Upper housing of a QSFP+ cable plug; it carries the working parts. Millimetres: x from the middle, y from the tip, z from the plug's underside.

- Cage: body 18.35 wide, top at z 8.5, up to y 52.4. Stop face at y 4.2, in a recess at least 10.6 wide and 1.2 deep. Side flaps hold at y 33.8.
- Lower housing: meets at z 3.25, hooks on near y 7.2; two M1.6 screws from below at x ±6.6, y 58.2.
- Card: 16.4 wide, 13.8 behind y 28.5; top at z 3.25, side notches at y 14–16. Its optics reach out to x ±5 and up to z 7.5.
- Release slider: arms at x ±8.9, bridge underside at z 10.85. Its lug, 14.2 wide, fills y 60.2–61.5 and travels 2.5 back against two springs, 2.2 × 7.5, at x ±6, z 9.4.
- Cable anchor: flange 8 × 7.5 × 1.8, 1.2 inside the rear face at y 72, axis z 5.2; 90 N.
- Heat strips, 1 thick, on the card at x ±(5.2–8.2), y 18–28; squeeze 15%.
- EMI gasket: 8.5 × 3 × 2, stuck under the roof at y 65–68 and pressed by the lower housing.
- 30,000 a year.

Stop, upper latch shoulders, threads, spring pockets and anchor seat all belong in one stiff piece that also conducts heat. I die-cast it in zinc, then drill, tap and nickel plate it. Rooms and channels open at the seam, with draft, so no slides are needed there. The roof is 0.8 thick, and 0.65 under the groove in its top.

The stop recess is 16.4 wide and 1.5 deep, with 0.8 of metal left beneath it. Behind the shoulders the flank pockets go in to x 7.7. A 0.3 slope ahead of each shoulder leads a lifted flap out.

The lug's pocket runs from y 60.2 to 64.0, so its two ends set the 2.5 travel. Two deeper troughs end at y 69.0 and seat the springs.

Bosses reach down to 0.85 above the card, which squeezes the 1 mm strips by 15% and takes heat to the top face. The anchor's flange sits in a flat-sided pocket that also stops twist. The threads are 4.4 deep.

CAD program (CadQuery, mm):

```python
"""QSFP top shell. Carries the card, the anchor, the slider with its springs, the stop face and the threads."""

import math
import cadquery as cq

CARD_Z, CARD_T = 2.25, 1.0  # card's underside and thickness, SFF-8661 and SFF-8432
SEAM = CARD_Z + CARD_T  # the shells meet at the card's top face
CARD_SEAT = CARD_Z - 0.1  # the lower housing's ledges lie 0.1 under the card, to leave room for the thickest
AXIS = 5.2  # height of cable and fibres
FLOOR, WALL, PARTING = 1.0, 0.8, 0.6  # the dies part this far inside a shell's broad face
EDGE, DRAFT, CORE_DRAFT = 0.4, 0.5, 2  # radius of outside edges; draft outside and in the rooms
PLAY, SNUG, LAP = 0.1, 0.05, 0.4  # running and locating clearance; how far a feature runs into or past its neighbour
ROOM_CORNER, ROOM_FILLET = 0.55, 0.3
STROKE, RAMP, SLIDE = 2.5, 30, 0.15  # release travel, angle of the release ramps, a slider's play each way
KEY_Y, KEY_DEPTH, LEDGE_L, LEDGE_W = (14, 16), 0.9, 2, 1.4  # card keys and ledges
TRACK_GAP, CARD_RIM = 0.5, 0.8  # the shells touch a card only at its rims, clear of the tracks
SCREW_D = 1.6
FLANGE_W, FLANGE_H, FLANGE_L, NECK_D, NECK_L = 8, 7.5, 1.8, 4.4, 1.2  # anchor
FLANGE_LEAN, FLANGE_DRAFT = 12, 1  # the flange's back leans, so that a hooked lid swings shut over it
Q_W, Q_H, Q_SHOULDER, Q_L = 18.35, 8.5, 52.4, 72
Q_NOSE_Z = (-1.2, 11.3)
Q_STOP, Q_STOP_W, Q_STOP_Z = 4.2, 16.4, 7.0
Q_LATCH = Q_STOP + 29.6
Q_GROOVE_X, Q_GROOVE_W, Q_GROOVE_Y, Q_GROOVE_T = -6.9, 2, 22.8, 0.15  # groove in the roof
Q_LEAD, Q_LEAD_L = 0.3, 2  # slopes that lead a lifted flap past the latch shoulders, and a pressed finger back into its slot
Q_MOUTH, Q_MOUTH_Z = 7.2, 5.4  # cut-out for the host's connector
Q_CARD_W = 16.4
Q_WAIST_W, Q_WAIST_Y = 13.8, 28.5  # the card narrows between the latch pockets
Q_LEDGES = (31, 47)
STRIP_X, STRIP_Y, STRIP_T, STRIP_SQUEEZE = (5.2, 8.2), (18, 28), 1, 0.15  # thermal strips between card and top shell
Q_HOOK_L, Q_TOE_L, Q_TOE_Z = 1.8, 1.0, 7.3  # front hooks
Q_SCREW_X = 6.6
Q_SCREW_Y = 58.2
Q_THREAD_L = 4.4
Q_BOSS = 2.2
Q_SHEET, Q_ARM_X, Q_DIP = 0.4, 8.9, 0.9  # slider: strip, middle of an arm, depth of its joggles
Q_ARM_Z = (1.5, 7.0)
Q_FINGER_Z = (2.7, 5.8)
Q_DIP_Y, Q_STEP_Y, Q_STEP_GAP = (Q_LATCH - PLAY, 39), 47, 0.8
Q_FINGER_Y = Q_LATCH - STROKE - 1.3  # the fingers' tips stay in their slots at full stroke
Q_BRIDGE_Y = (61, 69.3)
Q_TAIL_Y = (70.1, 77.5)
Q_SPRING = dict(outer=2.2, wire=0.3, fitted=7.5, free=9.8, coils=12)  # the pair gives 4 N at rest and 8.3 N at full stroke
Q_SPRING_X = 6
Q_SPRING_Z = 9.4
Q_LIP_L = 1.3
GASKET_L = 3
GASKET_Y = 66.5


def mid(pair):
    return (pair[0] + pair[1]) / 2


def span(pair):
    return pair[1] - pair[0]


def about(centre, size):
    return centre - size / 2, centre + size / 2


def grown(pair, gap):
    return pair[0] - gap, pair[1] + gap


def run(rise, angle=RAMP):
    return rise / math.tan(math.radians(angle))


def pad(x, y, z, draft=0, corner=0, edge=0):
    """A block from z[0] to z[1]; x is a width about the middle, or a range that stands on both sides.

    Draft narrows it, corner rounds its plan, edge its two far long edges (all far edges if the plan is rounded).
    """
    both_sides = isinstance(x, tuple)
    x_range = x if both_sides else about(0, x)
    way = math.copysign(1, span(z))
    root = cq.Plane(origin=(mid(x_range), mid(y), z[0]), xDir=(way, 0, 0), normal=(0, 0, way))
    plan = cq.Sketch().rect(span(x_range), span(y))
    if corner:
        plan = plan.vertices().fillet(corner)
    block = cq.Workplane(root).placeSketch(plan).extrude(abs(span(z)), taper=draft)
    if edge:
        rim = block.faces(">Z" if way > 0 else "<Z")
        block = (rim.edges() if corner else rim.edges("|Y")).fillet(edge)
    return block.mirror("YZ", union=True) if both_sides else block


def pocket(x, y, z, draft=CORE_DRAFT):
    return pad(x, y, z, draft)


def room(width, y, floor):
    """A cored room in a shell, from the seam to its floor or roof."""
    return pad(width, y, (SEAM, floor), CORE_DRAFT, ROOM_CORNER, ROOM_FILLET)


def wedge(near, far):
    """A tapered block between two plans, each given as (width, y, z)."""
    (w0, y0, z0), (w1, y1, z1) = near, far
    return (
        cq.Workplane("XY", origin=(0, mid(y0), z0))
        .rect(w0, span(y0))
        .workplane(offset=z1 - z0)
        .center(0, mid(y1) - mid(y0))
        .rect(w1, span(y1))
        .loft(ruled=True)
    )


def shell_blank(width, y, parting, face):
    """One length of a shell, widest at the die's parting."""
    return pad(width, y, (parting, SEAM), DRAFT).union(pad(width, y, (parting, face), DRAFT, edge=EDGE))


def card_keys(width, root, top):
    return pad((width / 2 - KEY_DEPTH, width / 2 + LAP), grown(KEY_Y, SNUG), (root, top), DRAFT, EDGE)


def flange_plan(rise, end=0, gap=0):
    """Width and y range of the anchor's flange, `rise` over or under its axis, for a neck that ends at y = end."""
    draft, back = run(rise, 90 - FLANGE_DRAFT) - gap, end - NECK_L
    return FLANGE_W - 2 * draft, (back - FLANGE_L + draft, back - run(rise, 90 - FLANGE_LEAN))


def anchor_seat(body, end):
    """Cut neck, fibre way and flange pocket, open to the seam."""
    flange = wedge(*[(*flange_plan(z - AXIS, end, SNUG), z) for z in (SEAM, AXIS + FLANGE_H / 2 + SNUG)])
    r = NECK_D / 2 + SNUG
    neck = (
        cq.Workplane("XZ", origin=(0, end + 1, 0))
        .moveTo(-r, AXIS)
        .threePointArc((0, AXIS + r), (r, AXIS))
        .lineTo(NECK_D / 2 + 2 * PLAY, 0)
        .lineTo(-NECK_D / 2 - 2 * PLAY, 0)
        .close()
        .extrude(1 + FLANGE_L + 2 * NECK_L)
    )
    return body.cut(flange).cut(neck)


def tapped_holes(x, y, depth):
    return cq.Workplane("XY", origin=(0, 0, SEAM)).pushPoints([(x, y), (-x, y)]).circle(SCREW_D / 2).extrude(depth)


Q_CHANNEL = Q_ARM_X - Q_SHEET / 2 - PLAY
Q_BRIDGE_Z = Q_NOSE_Z[1] - SNUG - Q_SHEET
Q_LUG_W, Q_LUG_Y = 2 * Q_SPRING_X + Q_SPRING["outer"], Q_BRIDGE_Y[0] - 2 * Q_SHEET
Q_LIP_Y, Q_ROOF = Q_LUG_Y + Q_LIP_L, Q_H - WALL
Q_RAMP_Y = (Q_DIP_Y[0] - run(Q_DIP), Q_DIP_Y[1] + run(Q_DIP))
Q_NECK_W = 2 * (Q_SCREW_X - Q_BOSS)


def qsfp_rooms(body, floor, back):
    """Rooms for the card and, up to y = back, for the fibres between the screw bosses; channels and latch pockets outside."""
    body = body.cut(room(Q_CARD_W + 2 * PLAY, (Q_MOUTH + FLOOR, Q_WAIST_Y + 2 * PLAY), floor))
    body = body.cut(room(Q_WAIST_W + 2 * PLAY, (KEY_Y[1], Q_SCREW_Y - Q_BOSS), floor))
    body = body.cut(room(Q_NECK_W, (Q_SHOULDER, back), floor))
    shallow, deep, step = (Q_CHANNEL, Q_W), (Q_CHANNEL - Q_DIP, Q_W), Q_RAMP_Y[0] - LAP
    for x, y, z in (
        (shallow, (Q_FINGER_Y - LAP, Q_L + 1), Q_FINGER_Z),
        (deep, (step, Q_DIP_Y[1]), Q_FINGER_Z),
        (deep, (Q_LATCH, Q_RAMP_Y[1] + STROKE + LAP), Q_ARM_Z),
        (shallow, (Q_STEP_Y - Q_STEP_GAP, Q_L + 1), Q_ARM_Z),
        (deep, (Q_TAIL_Y[0] - LAP, Q_L + 1), Q_ARM_Z),
    ):
        body = body.cut(pocket(x, y, (SEAM, z[1] + SLIDE), DRAFT))
    for (root, rim), y, z in (
        ((Q_W / 2 - Q_LEAD, Q_W / 2), Q_LATCH, Q_ARM_Z),
        (about(Q_CHANNEL, 2 * Q_LEAD), step, Q_FINGER_Z),
    ):
        lead = (
            cq.Workplane("XY", origin=(0, 0, SEAM))
            .polyline([(rim, y - Q_LEAD_L), (rim, y + LAP), (root, y + LAP), (root, y)])
            .close()
            .extrude(z[1] + SLIDE - SEAM)
        )
        body = body.cut(lead).cut(lead.mirror("YZ"))
    return body.cut(pocket(Q_CARD_W - 2 * CARD_RIM, (Q_MOUTH - 1, KEY_Y[0]), (SEAM, SEAM + TRACK_GAP)))


shell = shell_blank(Q_W, (0, Q_L), Q_H - PARTING, Q_H)
shell = shell.union(pad(Q_W, (Q_SHOULDER, Q_L), (Q_H - PARTING, Q_NOSE_Z[1]), DRAFT, edge=EDGE))
shell = qsfp_rooms(shell, Q_ROOF, GASKET_Y + GASKET_L / 2 + SLIDE)
shell = shell.cut(pocket(2 * Q_W, (-1, Q_MOUTH), (SEAM, Q_MOUTH_Z)))
shell = shell.cut(pocket(Q_STOP_W, (-1, Q_MOUTH), (SEAM, Q_STOP_Z - WALL)))
shell = shell.cut(pocket(Q_STOP_W, (-1, Q_STOP), (Q_H, Q_STOP_Z), 0))
groove = (
    cq.Workplane("XY", origin=(Q_GROOVE_X, Q_GROOVE_Y / 2, Q_H))
    .slot2D(Q_GROOVE_Y, Q_GROOVE_W, 90)
    .extrude(-Q_GROOVE_T)
)
shell = shell.cut(groove)
for ledge_y in Q_LEDGES:
    ledge_x = (Q_WAIST_W / 2 - LEDGE_W, Q_WAIST_W / 2 + LAP)
    shell = shell.union(pad(ledge_x, (ledge_y, ledge_y + LEDGE_L), (Q_ROOF, SEAM), DRAFT))
shell = shell.union(card_keys(Q_CARD_W, Q_ROOF, CARD_Z))
shell = shell.cut(pocket((Q_CARD_W / 2, Q_W), grown(KEY_Y, 1), (CARD_SEAT, SEAM), 0))

# Bosses that take the heat from the thermal strips to the cooled face
shell = shell.union(
    pad(
        (STRIP_X[0], STRIP_X[1] + LAP),
        (STRIP_Y[0] - LAP, STRIP_Y[1] + 1),
        (Q_ROOF, SEAM + STRIP_T - STRIP_SQUEEZE),
        DRAFT,
    )
)
hook_x, hook_y = (Q_CARD_W / 2, Q_W), (Q_MOUTH - LAP, Q_MOUTH + Q_HOOK_L + Q_TOE_L + PLAY)
shell = shell.union(
    pad((Q_CARD_W / 2 - FLOOR, Q_CARD_W / 2 + LAP), (Q_MOUTH + LAP, hook_y[1] + FLOOR), (Q_ROOF, SEAM), DRAFT)
)
shell = shell.cut(pocket(hook_x, hook_y, (SEAM, Q_H + 1), DRAFT))
shell = shell.cut(pocket(hook_x, (Q_MOUTH - Q_TOE_L - LAP, Q_MOUTH), (Q_H, Q_TOE_Z - SNUG), 0))

# Rebate for the slider, which swings in from above; a pocket stops its lug at both ends, and one takes each spring
rebate, bore = (Q_LUG_Y, Q_L + 1), Q_SPRING["outer"] + 2 * SLIDE
shell = shell.cut(pocket(2 * Q_W, rebate, (Q_NOSE_Z[1], Q_BRIDGE_Z - SLIDE), 0))
for face in (SEAM, Q_NOSE_Z[1]):
    shell = shell.cut(pocket((Q_CHANNEL, Q_W), rebate, (face, Q_H - PARTING), DRAFT))
    shell = shell.cut(
        pocket((Q_CHANNEL - Q_DIP, Q_W), (Q_TAIL_Y[0] - LAP, Q_L + 1), (face, Q_H - PARTING), DRAFT)
    )
shell = shell.cut(pocket((Q_CHANNEL - LAP, Q_W), rebate, (Q_NOSE_Z[1], Q_BRIDGE_Z - LAP), 0))
for x, length, depth in (
    (Q_LUG_W + 2 * SLIDE, STROKE, Q_SHEET),
    (about(Q_SPRING_X, bore), Q_SPRING["fitted"], bore / 2),
):
    shell = shell.cut(pocket(x, (Q_LUG_Y, Q_LIP_Y + length), (Q_BRIDGE_Z, Q_SPRING_Z - depth), DRAFT))
shell = anchor_seat(shell, Q_L)
shell = shell.cut(tapped_holes(Q_SCREW_X, Q_SCREW_Y, Q_THREAD_L))

result = shell
```
